- Locks a foam wing to an airplane's body, sets its angle, and lets go under a fingertip.
- Datum: the spar's axis at the body's seat face.
- Wing: foam, starting 1.5 mm outboard, about 19 mm thick and 124 mm in chord. The spar is 5 mm. A servo lead passes 20 mm aft, in a groove 4.6 mm wide. The top of the root is sunk 1.1 mm where this part covers it.
- Body socket, front opening: 9.1 to 12.5 mm ahead of the spar, 5.2 mm high. Its front wall ends 12 mm inboard in a sharp edge; its rear wall runs on to 16 mm inboard.
- Body socket, rear opening: centred 52 mm aft, 2 mm wide, 5.2 mm high, 5.9 mm deep and open at its inner end, with free room behind.
- A finger reaches it from 16 to 18 mm inboard, and should need 10 N at most.
- Twist about the spar: 0.2 N m.
- -10 to 45 °C; 10,000 a year for the right wing.

The catch must bend often, also in frost, so I mould it in polycarbonate. The latch is 1.8 mm thick, 5 mm high and free to bend over 17 mm. Its 0.8 mm barb stands 0.7 mm behind the socket's edge. To clear that, the tip moves about 1.3 mm, which takes 3 x 2300 x 2.4 x 1.3 / 17.2³ = 4 N. The socket's rear wall stops it before the strain reaches 2%.

A prong 1.6 mm thick and 5 mm high, 52 mm aft, sets the wing's angle. It carries 0.2 / 0.052 = 4 N, and its 0.2 mm of play lets the wing rock by about 0.2 degrees in all. Both tips are chamfered to find their openings.

A 1.3 mm cap over the upper root spreads these forces over about 11 cm² of foam. A rib on the root's end face joins cap, latch and prong, and is notched for the spar and the servo lead.

CAD program (CadQuery, mm):

```python
"""Root fitting right."""

import math
import cadquery as cq

GLUE = 0.1
ROOT_X = 28.5
SEAT_X = 27
EDGE = 3  # trailing edges are thick enough for the beads to fill them
WING_ROWS = [(26, 137.7, 262.2, 12.5, 6, 1), (44, 139.1, 261.4, 12.4, 5.9, 1), (62, 140.5, 260.7, 11.5, 5.6, 0),
             (112, 144.4, 258.5, 10.7, 5.1, 0), (196, 151, 255, 9.6, 4.4, 0), (340, 162.2, 248.9, 7.7, 3.2, 0)]
SPAR_Y = 174
SPAR_D = 5
SERVO_WAY_Y = 194
WAY_W = 4.6
FITTING_PLAN = [(SEAT_X, 156), (43.5, 172), (41.5, 238), (ROOT_X, 253), (SEAT_X, 253)]
FITTING_WALL, FITTING_PROUD, PRONG_H = 1.3, 0.25, 5
LATCH_Y, LATCH_T, LATCH_TIP_X, CATCH_X, BARB, CATCH_PLAY = 162.5, 1.8, 9, 15, 0.8, 0.3
PRONG_Y, PRONG_T, PRONG_X, PRONG_LEAD = 226, 1.6, 19, 1.2
DRAFT = 1
LEAD_IN = 0.3


def tan(degrees):
    return math.tan(math.radians(degrees))


def between(rows, at):
    """The row at that station, on curves that pass through the rows and never overshoot them."""
    rates = [[(v - u) / (b[0] - a[0]) for u, v in zip(a, b)] for a, b in zip(rows, rows[1:])]
    slopes = [rates[0], *([2 * p * q / (p + q) if p * q > 0 else 0 for p, q in zip(a, b)] for a, b in zip(rates, rates[1:])), rates[-1]]
    k = min(max(sum(r[0] <= at for r in rows) - 1, 0), len(rows) - 2)
    h = rows[k + 1][0] - rows[k][0]
    t = (at - rows[k][0]) / h
    return [(1 + 2 * t) * (1 - t) ** 2 * a + t * (1 - t) ** 2 * h * p + t * t * (3 - 2 * t) * b + t * t * (t - 1) * h * q
            for a, b, p, q in zip(rows[k], rows[k + 1], slopes[k], slopes[k + 1])]


def thickness_share(u):
    """The NACA four-digit thickness at that share of the chord; 1 at its greatest."""
    return 10 * (0.2969 * math.sqrt(u) - 0.126 * u - 0.3516 * u ** 2 + 0.2843 * u ** 3 - 0.1036 * u ** 4)


def airfoil(row):
    """Points (y, z) from the upper trailing edge round the nose to the lower one."""
    _, front, rear, above, below, fairing = row
    points = []
    for k in range(-14, 15):
        u = (1 - math.cos(k * math.pi / 14 * 0.8)) / (1 - math.cos(math.pi * 0.8))
        height = thickness_share(u)
        if k < 0 and u > 0.3:
            height += fairing * max(1 - ((u - 0.3) / 0.7) ** 9 - 0.17 * (u - 0.3) - height, 0)
        points.append((front + u * (rear - front), above * height + u * EDGE / 2 if k < 0 else -below * height - u * EDGE / 2))
    return points


def root_form(lift):
    """The wing's root section as a bar along the span, lifted by so much."""
    points = [(y, z + lift) for y, z in airfoil(between(WING_ROWS, 36))][:12]
    return (
        cq.Workplane("YZ", origin=(SEAT_X - 2, 0, 0))
        .spline(points, parameters=list(range(len(points))))
        .lineTo(points[-1][0], -9)
        .lineTo(points[0][0], -9)
        .close()
        .extrude(25)
    )


def prong_leads(way):
    """The chamfers on the tips of latch and prong: above (1) or below (-1)."""
    edge = way * PRONG_H / 2
    leads = cq.Workplane("XY")
    for x, y in ((LATCH_TIP_X, LATCH_Y), (PRONG_X, PRONG_Y)):
        outline = [(x - 0.5, edge - way * (PRONG_LEAD + 0.25)), (x + 2 * PRONG_LEAD + 1, edge + way * 0.5), (x - 0.5, edge + way * 0.5)]
        leads = leads.add(cq.Workplane("XZ", origin=(0, y + 2, 0)).polyline(outline).close().extrude(4))
    return leads.combine()


def fitting_outside():
    low = -PRONG_H / 2
    front, rear = LATCH_Y - LATCH_T / 2, LATCH_Y + LATCH_T / 2
    latch = [(SEAT_X + 1, front - LEAD_IN), (SEAT_X + 1, rear + LEAD_IN), (SEAT_X, rear + LEAD_IN), (SEAT_X - 0.8, rear), (LATCH_TIP_X, rear),
             (LATCH_TIP_X, front), (LATCH_TIP_X + 1.5, front), (CATCH_X - 1, front - BARB), (CATCH_X - CATCH_PLAY, front - BARB), (CATCH_X - CATCH_PLAY, front),
             (SEAT_X - 0.8, front), (SEAT_X, front - LEAD_IN)]
    prong = [(SEAT_X + 1, PRONG_Y - PRONG_T / 2), (SEAT_X + 1, PRONG_Y + PRONG_T / 2), (PRONG_X + 1, PRONG_Y + PRONG_T / 2),
             (PRONG_X, PRONG_Y + PRONG_T / 3), (PRONG_X, PRONG_Y - PRONG_T / 3), (PRONG_X + 1, PRONG_Y - PRONG_T / 2)]
    base = cq.Workplane("XY", origin=(0, 0, low))
    fitting = base.polyline(FITTING_PLAN).close().extrude(20, taper=DRAFT * 0.6).intersect(root_form(FITTING_PROUD))
    for outline in (latch, prong):
        tongue = cq.Workplane("XY", origin=(0, 0, low)).polyline(outline).close().extrude(PRONG_H, taper=DRAFT * 0.6)
        fitting = fitting.union(tongue)
    return fitting.cut(prong_leads(1))


def make_root_fitting_left():
    """A cap on the wing root, a rib on its end face, a latch, and a prong that sets the incidence."""
    # the room for the foam under the cap
    low = -PRONG_H / 2 - 1
    beside_rib = [(ROOT_X - 0.3, low), (ROOT_X - 0.3 + 20 * tan(DRAFT * 0.6), low + 20), (46, low + 20), (48, low)]
    foam_room = (
        cq.Workplane("XZ", origin=(0, 270, 0))
        .polyline(beside_rib)
        .close()
        .extrude(130)
        .intersect(root_form(FITTING_PROUD - FITTING_WALL))
    )

    # the notches in the rib for the spar and the servo's lead
    spar_d = SPAR_D + 2 * GLUE
    spar_notch = (
        cq.Workplane("YZ", origin=(SEAT_X - 1, SPAR_Y, -6))
        .slot2D(12 + spar_d, spar_d, 90)
        .extrude(ROOT_X - SEAT_X + 2)
    )
    top = 1
    flare = WAY_W / 2 + (top + 9) * tan(DRAFT)
    servo_notch = (
        cq.Workplane("YZ", origin=(SEAT_X - 1, SERVO_WAY_Y, 0))
        .polyline([(-flare, -9), (flare, -9), (WAY_W / 2, top), (-WAY_W / 2, top)])
        .close()
        .extrude(3)
    )

    return (
        fitting_outside()
        .cut(foam_room)
        .cut(spar_notch)
        .cut(servo_notch)
        .cut(prong_leads(-1))
        .translate((-SEAT_X, -SPAR_Y, 0))
    )


result = make_root_fitting_left().mirror("YZ")
```
